- A generator's rotor has four steel poles, each with a copper coil wound straight onto it. This part insulates one long side of a coil from the steel.
- Pole: 119.4 mm wide and 420 mm long. Its side rises from a corner at 70.4 mm from the shaft's axis to the underside of the pole shoe at 138.3 mm. The shoe overhangs the side by 35.3 mm.
- The coil begins 71 mm from the axis and fills the space under the shoe. Separate end pieces insulate it at the pole's two ends.
- At 2,250 rpm overspeed one coil side of 4.1 kg, centred at 111 mm, presses on the shoe with 4.1 × 236² × 0.111 = 25 kN.
- Test voltage 1,500 V; class H, 180 °C; soaked in varnish.
- Two per pole, 6,400 a year.

The coil touches steel on two faces, the pole's side and the underside of its shoe. The corner between them is where a joint would be weakest, so one folded strip covers both.

It is aramid paper, which keeps its strength at 180 °C and bonds with the varnish. When the rotor turns, the coil squeezes it against the shoe: 25,000 N / (35 × 420 mm) = 1.7 MPa, little for this paper. At 0.3 mm thick the 1,500 V test gives 5 kV/mm, and hardly any room is lost for copper or for passing heat to the steel.

The leg along the pole is 67.9 mm high, from the pole's root to the shoe, and at the root it turns out 3 mm over the core. The leg under the shoe is 38.3 mm wide and reaches 3 mm past the shoe's edge. At each end of the core's 420 mm, the leg along the pole runs on 3 mm and the leg under the shoe 5 mm, so they are 426 and 430 mm long. The end pieces take over there from the leg along the pole, but not from the leg under the shoe.

The strip passes the copper and the steel at every edge, because a strip that ended level with them would leave only 0.3 mm of surface between the two. Air breaks down over 0.3 mm at about 1.8 kV, the 1,500 V test peaks at 2.1 kV, and varnish can't be trusted to fill every edge. The edge turned out at the root stops 0.6 mm short of the M8 bolts that stand between the poles.

At each end of the core, the leg along the pole laps the end pieces. Their designer is asked for a step on both sides, 0.3 mm deep and 3 mm long, that follows their rounded corners. The strip is drawn straight, as it is folded; the coil's winding presses the laps onto the steps, 0.4 mm inward at their tips.

The leg under the shoe runs up to the packers on the coil's ends, because the damper's copper plate, which touches the steel, stands 4 mm out there, only 0.8 mm above the coil. From the strip's end to the plate is 1.1 mm of air, which holds over 4 kV. Beside the fold, where the leg along the pole has already stopped, a little copper lies bare 0.8 mm under the plate; that still holds over 3 kV.

The strip is cut flat and creased hot over a form with 0.7 mm inside radius.

CAD program (CadQuery, mm):

```python
"""Pole liner. Insulates a field coil from its pole's side and shoe."""

import cadquery as cq

STACK_X = (-740, -320)
LINER_T = 0.3
SLOT_CORNER = 1
POLE_W = 120
SHOE_W = 190
SHOE_R = 138
VALLEY_R = 92  # from the shaft's axis to the core's flat between two poles
EDGE = 3  # how far the strip passes copper and steel
SHOE_RUN_ON = 5  # past the core's ends, under the shoe

side, shoe = POLE_W / 2 - LINER_T, SHOE_R + LINER_T
half = (STACK_X[1] - STACK_X[0]) / 2
slant = 0.5**0.5  # the flat falls away from the pole at 45 degrees
root = VALLEY_R / slant - side  # where the pole's side meets the flat
bend = SLOT_CORNER * (1 / slant - 1)  # from that corner to either end of the crease

# Drawn straight, as folded; the coil's winding presses the ends onto the end pieces' steps.
liner = (
    cq.Workplane("YZ")
    .moveTo(side + EDGE * slant, root - EDGE * slant)
    .lineTo(side + bend * slant, root - bend * slant)
    .tangentArcPoint((side, root + bend), relative=False)
    .lineTo(side, shoe - SLOT_CORNER)
    .tangentArcPoint((side + SLOT_CORNER, shoe), relative=False)
    .lineTo(SHOE_W / 2 + EDGE, shoe)
    .lineTo(SHOE_W / 2 + EDGE, SHOE_R)
    .lineTo(side + SLOT_CORNER, SHOE_R)
    .tangentArcPoint((POLE_W / 2, shoe - SLOT_CORNER), relative=False)
    .lineTo(POLE_W / 2, root + bend)
    .tangentArcPoint((side + (bend + LINER_T) * slant, root - (bend - LINER_T) * slant), relative=False)
    .lineTo(side + (EDGE + LINER_T) * slant, root - (EDGE - LINER_T) * slant)
    .close()
    .extrude(half + EDGE, both=True)
)

# The leg under the shoe runs on further, past the damper's plate.
shoe_leg = (
    cq.Workplane("YZ")
    .moveTo(side + SLOT_CORNER, SHOE_R)
    .rect(SHOE_W / 2 + EDGE - side - SLOT_CORNER, LINER_T, centered=False)
    .extrude(half + SHOE_RUN_ON, both=True)
)
liner = liner.union(shoe_leg)

result = liner
```
